Behind the cover of a 32 A switched outlet, this part carries the switch mechanism and closes the track of a slide. From the knob's axis, seen from the front, it rests 15.8 mm behind the cover's face on posts for 3.5 mm screws at (−32.5, ±43.5) and (24.5, ±32), beside a 71 mm socket barrel at (−84, 13); in front, the slide keeps below y = −9 and the knob's legs end 14 mm back. Behind, it takes a 12 mm cam hub, a rocker 16.6 × 88.6 mm with a round middle 36.2 mm across that must stop 16° either side of upright, a level lifter 44 × 3 mm that moves 4 mm front to back, and a switch case 41.3 mm behind the cover's face, with 3.5 mm screws at (22.5, ±7) and (−36.5, ±14). Three springs press the rocker's hub forward with 57 N, any yield there narrows the contact gap, and 30,000 are needed a year.

Everything in the switch takes its place from this part, so plate, bearing, stops and screw bosses are moulded in one piece. PC-ABS V0 shrinks little and evenly, which keeps a 79 × 95 mm plate flat.

A wall 23 mm high surrounds the room that the rocker sweeps, and its straight sides are the stops at both ends of the 32°. Two slots in it, 3.5 mm wide, hold the ends of the lifter upright. The four bosses for the case are as high as the wall. Webs tie them to it, because a lone boss of 7.7 mm would bend.

The 57 N rests on the middle of the plate. A 40 × 30 mm pad makes it 3.5 mm thick there instead of 2.5 mm, and (3.5 / 2.5)³ = 2.7 times as stiff. The pad is centred 7 mm above the axis, clear of the slide, and stays 0.8 mm behind the knob's legs.

The left edge is cut to a 39.3 mm radius, about 4 mm clear of the socket's barrel.

The part in FreeCAD (millimetres):

```python
"""Inner plate. The origin is on the knob's axis at the plate's back, 18.3 mm behind the cover's face.
Seen from the front, x runs to the right and y down; z runs back toward the wall."""

import FreeCAD as App
import Part
from FreeCAD import Vector
from math import cos, pi, radians, sin, sqrt, tan

DRAFT = 1
FINE = 0.6
WALL = 2.5
PILOT, CLEAR, BOSS = 2.9, 3.9, 7.5  # for 3.5 mm tapping screws
SOCKET_X = -27.5
COLLAR_R = 35.3
KNOB_X = 56.5
PLATE_X, PLATE_W, PLATE_H = 46, 79, 95
PLATE_HOLES = [(x, s * y) for x, y in ((24, 43.5), (81, 32)) for s in (-1, 1)]
PAD_W, PAD_H, PAD_Y, PAD_T = 40, 30, -7, 1  # under the rocker's hub, clear of the slide
SWING = 32
CAM_HUB = 12
ROCKER_R = 18.1
ROCKER_W = 16.6
ROCKER_END = 44.3
ROCKER_H = 16.5
POLE_PITCH = 13
CASE_L = 56
EARTH_X = -47
LIFTER_T = 3
LIFTER_BAR = 6
LIFTER_L = 44
POLES = (POLE_PITCH, 0, -POLE_PITCH)
WAYS = (*POLES, -2 * POLE_PITCH, EARTH_X)  # L1, L2, L3, and N and PE, which are not switched
SPINE_X = (WAYS[-2] + EARTH_X) / 2
CASE_SCREWS = [(x, s * y) for x, y in ((22.5, 7), (SPINE_X, 14)) for s in (-1, 1)]
WELL_H = ROCKER_H + LIFTER_BAR + 0.5


def peg(d, start, end, draft=DRAFT, x=0, y=0):
    """A round boss or hole along z at x, y: d across at start, drafted toward end."""
    length = abs(end - start)
    root, pull = Vector(x, y, start), Vector(0, 0, end - start)
    tip = d / 2 - length * tan(radians(draft))
    if draft:
        return Part.makeCone(d / 2, tip, length, root, pull)
    return Part.makeCylinder(d / 2, length, root, pull)


def rectangle(w, h, x, y, z, r=0):
    """The outline of a rectangle centred on x, y, with corners of radius r."""
    corners = []
    for i, (sx, sy) in enumerate(((1, 1), (-1, 1), (-1, -1), (1, -1))):
        centre = Vector(x + sx * (w / 2 - r), y + sy * (h / 2 - r), z)
        angles = [(i + k) * pi / 2 for k in (0, 0.5, 1)]
        corners.append([centre + Vector(r * cos(a), r * sin(a), 0) for a in angles])
    if not r:
        points = [corner[0] for corner in corners]
        return Part.makePolygon(points + points[:1])
    edges = []
    for i, corner in enumerate(corners):
        edges.append(Part.Arc(*corner).toShape())
        edges.append(Part.LineSegment(corner[2], corners[(i + 1) % 4][0]).toShape())
    return Part.Wire(edges)


def block(w, h, x, y, start, end, draft=FINE, r=0):
    """A rectangular block along z: w by h at start, its sides drafted toward end."""
    inset = abs(end - start) * tan(radians(draft))
    root = rectangle(w, h, x, y, start, r)
    tip = rectangle(w - 2 * inset, h - 2 * inset, x, y, end, r - inset if r else 0)
    return Part.makeLoft([root, tip], True, True)


def sweep(grow, z):
    """The outline of the rocker's arms as they swing"""
    swing = radians(SWING / 2)
    side = Vector(cos(swing), -sin(swing), 0)
    along = Vector(sin(swing), cos(swing), 0)
    across = ROCKER_W / 2 - 4
    reach = ROCKER_END + 0.8 - 4
    centre = side * across + along * sqrt(reach**2 - across**2)  # of the corner's fillet
    out = centre * (1 / reach)
    middle = (side + out).normalize()

    waist = Vector((ROCKER_W / 2 + grow) / cos(swing), 0, 0)
    right = [waist] + [centre + d * (4 + grow) for d in (side, middle, out)]
    left = [Vector(-p.x, p.y, 0) for p in reversed(right)]
    points = right + [Vector(0, ROCKER_END + 0.8 + grow, 0)] + left
    edges = []
    for s in (1, -1):
        p = [Vector(s * q.x, s * q.y, z) for q in points]
        edges += [
            Part.LineSegment(p[0], p[1]).toShape(),
            Part.Arc(p[1], p[2], p[3]).toShape(),
            Part.Arc(p[3], p[4], p[5]).toShape(),
            Part.Arc(p[5], p[6], p[7]).toShape(),
            Part.LineSegment(p[7], p[8]).toShape(),
        ]
    return Part.Wire(edges)


def well(start, end, grow=0):
    """The room that the rocker sweeps; its straight sides are the rocker's stops"""
    inset = abs(end - start) * tan(radians(FINE))
    arms = Part.makeLoft([sweep(grow, start), sweep(grow - inset, end)], True, True)
    return arms.fuse(peg(2 * (ROCKER_R + 0.4 + grow), start, end, FINE))


lean = WELL_H * tan(radians(FINE))

plate = Part.Face(rectangle(PLATE_W, PLATE_H, PLATE_X, 0, -WALL, 20)).extrude(Vector(0, 0, WALL))
for x, y in PLATE_HOLES:
    plate = plate.cut(peg(CLEAR, 0, -WALL, 0, x, y))
plate = plate.cut(peg(2 * (COLLAR_R + 4), 0, -WALL, 0, SOCKET_X, -13))
plate.translate(Vector(-KNOB_X, 0, 0))

# pad that takes the contact springs' thrust
plate = plate.fuse(block(PAD_W, PAD_H, 0, PAD_Y, -WALL, -WALL - PAD_T, DRAFT, 8))
plate = plate.cut(peg(CAM_HUB + 0.2, 0, -WALL, 0))
plate = plate.cut(peg(CAM_HUB + 0.2, -WALL, -WALL - PAD_T, -DRAFT))

# wall of the rocker's well
wall = well(0, WELL_H, 1.9).multiFuse([
    block(LIFTER_L + 4.6, LIFTER_T + 4.8, 0, 0, 0, WELL_H),
    block(3, 11, ROCKER_R + 2.5, 0, 0, WELL_H),  # web to the screw bosses
])

# rib under the neutral and earth terminals, and webs that tie its bosses to the well
ribs = [block(2, CASE_L - 4, SPINE_X, 0, 0, WELL_H)]
web = -SPINE_X - ROCKER_W / 2
for x, y in CASE_SCREWS[2:]:
    ribs.append(block(web, 2, x + web / 2, y, 0, WELL_H))

bosses = [peg(BOSS + 0.2, 0, WELL_H, FINE, x, y) for x, y in CASE_SCREWS]
plate = plate.multiFuse([wall] + ribs + bosses).removeSplitter()
for x, y in CASE_SCREWS:
    plate = plate.cut(peg(PILOT, WELL_H, -WALL, FINE, x, y))

# the well, and two slots that keep the lifter upright
slots = block(LIFTER_L + 0.7, LIFTER_T + 0.5, 0, 0, WELL_H, 0)
plate = plate.cut(well(WELL_H, 0, lean).fuse(slots))

result = plate.removeSplitter()
Part.show(result)
```
